At the back of a model helicopter's 8 mm tube boom, a part has to carry two side plates that hold the tail rotor's shaft. It also sets the drive belt: it slides along the boom until the belt is taut, then must stay put against a belt pull of about 10 N. The belt comes out of the boom's open end and must pass freely.

Taking the tail shaft as datum, the plates' inner faces are 10 mm apart, centred on the boom. Two M2 screws cross from plate to plate 25.5 mm ahead of the shaft, 6.2 mm above and below the boom's axis. A belt roller begins 12.5 mm ahead of the shaft. The boom ends about 21 mm ahead of it. Quantity: 3,000 a year.

The part must be loose for setting and tight for flying, and one of the screws that hold the plates can do the clamping as well. I turn a sleeve from 6061-T6, ream it to 8.03 mm so that it slides on the boom, and cut a 0.8 mm slit along its underside. Tightening the lower screw closes the slit, so no extra clamp is needed.

The sleeve is 32 mm long, which keeps the tail straight on the tube. Most of it is a slim neck with a 0.9 mm wall, since weight this far back has to be balanced in the nose. It flares to a 19 mm boss at the rear, where the screws need metal: about 1.1 mm remains between each 2.2 mm hole and the bore.

The boss is milled to 10 mm across its flats, which seats the plates parallel. The sleeve ends 20 mm ahead of the shaft, clear of the roller.

CAD program (FreeCAD, mm):

```python
"""Tail case. Its z is the boom's axis, its x points to the right side and its y up.

z starts at the sleeve's front end, 52 mm ahead of the tail shaft, and runs toward the tail.
case_x and case_screws_x are measured along the boom from the main rotor's mast.
"""

import FreeCAD as App
import Part
from FreeCAD import Vector

m2_clear = 2.2
case_x, case_af, case_screws_x, case_screw_off, case_slit = 328, 10, 354.5, 6.2, 0.8
case_profile = [(4.3, 0), (4.6, 0), (4.9, 0.3), (4.9, 18), (9.5, 22), (9.5, 31.5), (9, 32), (4.015, 32), (4.015, 0.3)]


def turned(profile):
    """A body of revolution about z. Points are (r, z)."""
    wire = Part.makePolygon([Vector(r, 0, z) for r, z in profile + profile[:1]])
    return Part.Face(wire).revolve(Vector(0, 0, 0), Vector(0, 0, 1), 360)


case = turned(case_profile)
case = case.common(Part.makeBox(case_af, 30, 80, Vector(-case_af / 2, -15, -40)))
case = case.cut(Part.makeBox(case_slit, 12, 80, Vector(-case_slit / 2, -12, -40)))
for s in (1, -1):
    start = Vector(-case_af, s * case_screw_off, case_screws_x - case_x)
    case = case.cut(Part.makeCylinder(m2_clear / 2, 2 * case_af, start, Vector(1, 0, 0)))

result = case
Part.show(result)
```
